A robot vacuum's dirt collects in a cup that the buyer lifts out, holding 20 g and at least 45 ml. It stands in a well of 92 × 41.4 mm with round ends, on two rails 0.7 mm high. All sizes are from the centre of the well's floor, front toward −y. A fixed air duct rises at y −13. Its outside tapers from 50.4 × 9.4 mm at the floor to 36.4 × 7.9 mm at 6.8 mm up, then slightly to 34.4 × 7.4 mm at its mouth, 26.2 mm up, and dirt drops from there. A filter frame lies on the rim at 35.2 mm, and its two sprung hooks, 8 mm wide, catch 9 mm below the rim, 43 mm out at each end. Filtered air must pass from above the rim down to a fan inlet in the rear wall, 19 mm up. 200,000 a year.

The cup must slip over a duct that stands inside its own outline. A recess in its front takes the duct, and a short collar in the recess's roof fits round the mouth. The collar has 0.15 mm of play at the top and 0.8 mm below as a lead-in.

The outline is 0.5 mm smaller than the well all round. Its rear is scalloped by 6 mm, which opens about 170 mm² for the air going down to the inlet. The ends are cut flat at 42 mm to make room for the hooks, and a 1 mm lug on each gives them an edge to catch.

Inside, about 2,770 mm² × 24.3 mm below the mouth, less 13 ml for the recess, gives a little over 50 ml.

It is moulded in PP, which is tough when knocked against a bin. Walls and floor are 1.2 mm, with 0.8° of draft. The gate is under the floor, where the rails keep it clear.

The model, in CadQuery:

```python
"""Dust cup. Its z = 0 is the cup's underside, 0.7 above the well's floor, and x = y = 0 is the well's centre.
The constants named _Z count from the ground under the robot, and SLOT and WELL from the robot's middle."""

import math
import cadquery as cq

THIN = 1.2
SIDES = (1, -1)
FLOOR_Z = 4.8
SLOT, SLOT_L, SLOT_W = (0, 2), 48, 7
RISER_Z = 31
RISER = (32, 5)
WELL, WELL_L, WELL_W = (0, 15), 92, 41.4
CUP_Z, CUP_L, NOOK_Z, SCALLOP_R, SCALLOP = 40, 84, 27.8, 40, 6
CUP_FOOT_Z = FLOOR_Z + 0.7
CLIP_W = 8
CLIP_L = 9
CLIP_LUG = 1


def oblong(width, length, radius):
    return cq.Sketch().rect(width, length).vertices().fillet(radius).reset()


def stadium(length, width, grow=0):
    return cq.Sketch().slot(length - width, width + 2 * grow)


def cup_outline(inset=0):
    """Its scallop lets the air down to the fan, and its flat ends leave room for the frame's clips."""
    return (
        stadium(WELL_L - 1, WELL_W - 1, grow=-inset)
        .push([(0, (WELL_W - 1) / 2 - SCALLOP + SCALLOP_R)])
        .circle(SCALLOP_R + inset, mode="s")
        .reset()
        .vertices(cq.selectors.BoxSelector((-WELL_L / 4, 0, -1), (WELL_L / 4, WELL_W, 1)))
        .fillet(6 - inset)
        .reset()
        .rect(CUP_L - 2 * inset, 2 * WELL_W, mode="i")
        .vertices("<X or >X")
        .fillet(6 - inset)
        .reset()
    )


def cup_prism(inset, start, end, angle):
    """The cup's outline drawn from one height down to another, narrowing by the draft angle."""
    narrowing = (start - end) * math.tan(math.radians(angle))
    return (
        cq.Workplane("XY")
        .placeSketch(
            cup_outline(inset + narrowing).moved(cq.Location((0, 0, end))),
            cup_outline(inset).moved(cq.Location((0, 0, start))),
        )
        .loft(ruled=True)
    )


def cup_nook(grow=0):
    """The recess in the cup's front in which the riser stands, or the wall round it."""
    rows = [(0, SLOT_L, SLOT_W), (NOOK_Z - CUP_FOOT_Z + grow, *RISER)]
    sections = [
        oblong(length + 2 * (2.2 + grow), width + 2 * (12 + grow), 4 + grow).moved(
            cq.Location((0, SLOT[1] - WELL[1] - 10, z))
        )
        for z, length, width in rows
    ]
    return cq.Workplane("XY").placeSketch(*sections).loft()


def make_dust_cup():
    """It holds 54 ml below the riser's mouth."""
    high, roof, mouth = CUP_Z - CUP_FOOT_Z, NOOK_Z - CUP_FOOT_Z, RISER_Z - CUP_FOOT_Z
    slot_y = SLOT[1] - WELL[1]

    collar = (
        cq.Workplane("XY", origin=(0, slot_y, roof))
        .slot2D(RISER[0] + 2 * (THIN + 1.1), RISER[1] + 2 * (THIN + 1.1))
        .extrude(mouth - 0.6 - roof, taper=1)
    )
    room = cup_prism(THIN, high, THIN, 0.8).cut(cup_nook(THIN)).cut(collar)

    # lugs under which the frame's clips catch
    lugs = (
        cq.Workplane("XY", origin=(0, 0, high))
        .pushPoints([(s * (CUP_L + CLIP_LUG - 0.5) / 2, 0) for s in SIDES])
        .rect(CLIP_LUG + 0.5, CLIP_W)
        .extrude(-CLIP_L, taper=0.8)
    )

    riser_hole = (
        cq.Workplane("XY")
        .placeSketch(
            *[
                stadium(*RISER, grow=THIN + play).moved(cq.Location((0, slot_y, z)))
                for z, play in ((roof, 0.8), (roof + 0.7, 0.2), (mouth, 0.15))
            ]
        )
        .loft(ruled=True)
    )

    return cup_prism(0, high, 0, 0.8).union(lugs).cut(room).cut(cup_nook()).cut(riser_hole)


result = make_dust_cup()
```
